A flat strut props the upper edge of a sloping solar panel from behind. Design the piece that joins the two.

The panel's aluminium rim has a 9 mm hole for M8 in its rear face, 20 mm from the upper edge; take that hole as datum. The strut is a 6.35 mm plate standing square to the panel. The face that you fasten to is 30 mm to one side of the datum, and its 9 mm hole is level with the datum and 30 mm behind the panel. From there the strut runs down at 18° to the panel's back.

Under a 2 g road jolt the strut pushes with 165 N along its length. Nothing may stand past the panel's upper edge. Both bolts must be within reach of a spanner. The site is a lake, outdoors. 1,200 a year.

Two faces at a right angle with one hole in each: that is a slice of stock angle. At 1,200 a year, sawing and drilling in a jig cost less than bending small blanks. I take 50.8 × 50.8 × 4.76 mm angle in 6063-T6, tumbled.

Both holes are 9 mm and lie 30 mm from the angle's outer corner, so the strut's nut and bolt end stay clear of the other bolt's head. The slice is 38 mm long with the holes at mid-length, and stops 1 mm short of the panel's edge.

Most of the strut's push, 157 N, runs along the panel and acts 30 mm behind it. That gives 4.7 N m. If the foot alone bent across its hole, the stress would be 4,700 / 158 = 30 MPa.

The same push acts about 33 mm to the side of the panel's bolt and twists the lug by 5 N m. Only that bolt's clamping resists this, so it has to be drawn up properly.

The part in CadQuery (millimetres):

```python
"""Strut lug. The origin is the angle's outer corner at mid-length, on the panel's rear face; the datum hole is at y = 30, and z points away from the panel."""

import cadquery as cq

CLEAR = {2.5: 2.9, 3: 3.4, 4: 4.5, 5: 5.5, 6: 6.6, 8: 9}
THICK = 4.76
PANEL_T = 35
STRUT_TOP_W = -65
LUG, LUG_L = 50.8, 38
LUG_BOLT = 30

part = (
    cq.Workplane("YZ")
    .polyline([(0, 0), (LUG, 0), (LUG, THICK), (THICK, THICK), (THICK, LUG), (0, LUG)])
    .close()
    .extrude(LUG_L / 2, both=True)
)
part = part.cut(
    cq.Workplane("XY").moveTo(0, LUG_BOLT).circle(CLEAR[8] / 2).extrude(2 * THICK)
)
part = part.cut(
    cq.Workplane("XZ").moveTo(0, -STRUT_TOP_W - PANEL_T).circle(CLEAR[8] / 2).extrude(-2 * THICK)
)

result = part
```
